A full plastic petrol tank on a mower, about 35 kg, must be held down and kept from sliding fore and aft. Count twice its weight, 700 N, in any of these directions. From the centre of the tank's top face, y forward, its rear face is at y = -122 mm and a recess in its front, 200 mm wide, at y = 117. Only foam may touch it: 12 mm strips, 190 × 50 mm and laid crosswise, squeezed to 8: one on top, and one each on the front and rear, centred 76 mm below the holder's underside. The holder spans two steel tower sides with inner faces 516 mm apart and rear edges at y = -110, and is lowered over the tank with them. It must clear the filler neck, which leaves at the left between y = 30 and 90, and a fuel pickup of 13 mm radius at x = -120, y = 60. A battery lifts out just in front, so nothing may pass y = 129. Yearly need: 3,000.

One bent sheet can do all three jobs: a saddle with a top, a rear leg and a front leg, open below so that it drops over the tank. It is 3 mm S235, laser-cut, bent twice and welded between the tower sides.

The rear runs the full 516 mm. Its leg hangs 20 mm behind the tower sides, so only the top sheet's edges are welded to them, over 115 mm on each side. From y = 5 forward the sheet narrows to a tongue 200 mm wide, which passes the filler neck and leaves 7 mm beside the pickup. The tongue's leg stands in front of the tank's recess, with its outer face at y = 128, clear of the battery.

Both legs hang 105 mm, enough for the foam strips. The front leg is the weak one: 700 N acting 77.5 mm below the top sheet's middle gives 54 N·m, or 181 MPa in a 200 × 3 mm section, below the 235 MPa yield. The inner corner at the tongue's root has a 20 mm radius.

The part in OpenSCAD (millimetres):

```openscad
// Tank clamp. The origin lies on its underside, 60 mm ahead of the centre of the tank's top face and 8 mm above it.

$fn = 96;

SHEET = 3;
PLATE = 5;
BEND_R = 3;  // inside radius
RAIL_X = 265;  // half the width inside the mower's frame
SHIM = 2;  // the washer between frame and tower on each side
TOWER_X = RAIL_X - SHIM;
SQUEEZED = 8;
TANK = [490, 244, 380];
TANK_Y = -60;
CLAMP_DROP = 105;
CLAMP_TONGUE = [100, -55];
NICHE = 5;  // in the tank's front, for the clamp's tongue: the battery lifts out between that and the engine
CLAMP_FACES = [TANK_Y - TANK.y / 2, TANK_Y + TANK.y / 2 - NICHE];
EPS = 0.01;

// The points of a symmetric outline, from those of its right half.
function mirrored(half) = concat(
    [for (i = [len(half) - 1 : -1 : 0]) [-half[i].x, half[i].y]],
    half
);

// inner faces of the two legs
rear = CLAMP_FACES[0] - SQUEEZED;
front = CLAMP_FACES[1] + SQUEEZED;

// a rectangle with its two upper corners rounded
module arch(left, right, bottom, top, r) {
    hull() {
        for (x = [left + r, right - r])
            translate([x, top - r])
                circle(r);
        translate([left, bottom])
            square([right - left, top - r - bottom]);
    }
}

// the bent sheet
module sheet() {
    rotate([90, 0, 90])
        linear_extrude(2 * (TOWER_X - PLATE), center = true)
            difference() {
                arch(rear - SHEET, front + SHEET, -CLAMP_DROP, SHEET, BEND_R + SHEET);
                arch(rear, front, -CLAMP_DROP - EPS, 0, BEND_R);
            }
}

// its outline from above, with the tongue at the front
module outline() {
    tongue_x = CLAMP_TONGUE.x;
    tongue_y = CLAMP_TONGUE.y;
    linear_extrude(4 * CLAMP_DROP, center = true)
        offset(r = -20)
            offset(delta = 20)
                polygon(mirrored([
                    [TOWER_X, rear - 2 * SHEET],
                    [TOWER_X, tongue_y],
                    [tongue_x, tongue_y],
                    [tongue_x, front + 2 * SHEET],
                ]));
}

intersection() {
    sheet();
    outline();
}
```
